Between a motor's rotor and its rear bearing there is a 5.4 mm space on the shaft, and something has to hold it. The shaft there is 17.95 mm across, and steps down to the bearing's 17 mm seat 0.8 mm before it reaches the bearing.

On one side is the flat end of an iron core with a strong magnet behind it. On the other is the bearing's inner ring, 24.4 mm across; the outer ring begins at 24.9 mm and stands still. The part turns with the shaft at up to 1,800 rpm.

It backs up the bearing while that is pressed on, and carries 60 N of spring preload afterwards. The magnet's flux should not find a way through it into the bearing. 20,000 a year.

Steel would lead the core's flux into the bearing, so the ring is aluminium 6061-T6. It is turned and parted from tube, and its second face is finished in another chucking, because the length of 5.4 mm sets where the bearing stops.

The bore is 18.2 mm, which slides freely over the 17.95 mm shaft. The outside is 21.5 mm. That stays well within the 24.4 mm inner ring, so the spacer can't rub on anything that stands still.

With 0.2 mm chamfers on all edges, each face still measures about 78 mm². The 60 N preload puts less than 1 MPa on it.

The model, in FreeCAD:

```python
"""Rotor spacer."""

import FreeCAD as App
import Part
from FreeCAD import Vector

FRONT_L = 19.5
STACK_AT = FRONT_L
SPIGOT_H = 1.6
REAR_BEARING_AT = 65
CORE_L = 17
MAGNET_T = 4
ROTOR_L = 2 * CORE_L + MAGNET_T
ROTOR_AT = STACK_AT + SPIGOT_H + 0.5  # the rotor's front end, measured from the motor's flange face
COLLAR_D = 21.5
SPACER_AT, SPACER_ID, SPACER_EDGE = ROTOR_AT + ROTOR_L, 18.2, 0.2
SPACER_L = REAR_BEARING_AT - SPACER_AT
outside = COLLAR_D
inside = SPACER_ID
length = SPACER_L
edge = SPACER_EDGE

part = Part.makeCylinder(outside / 2, length)
part = part.cut(Part.makeCylinder(inside / 2, length + 2, Vector(0, 0, -1)))
if edge:
    part = part.makeChamfer(edge, [e for e in part.Edges if isinstance(e.Curve, Part.Circle)])

result = part
Part.show(result)
```
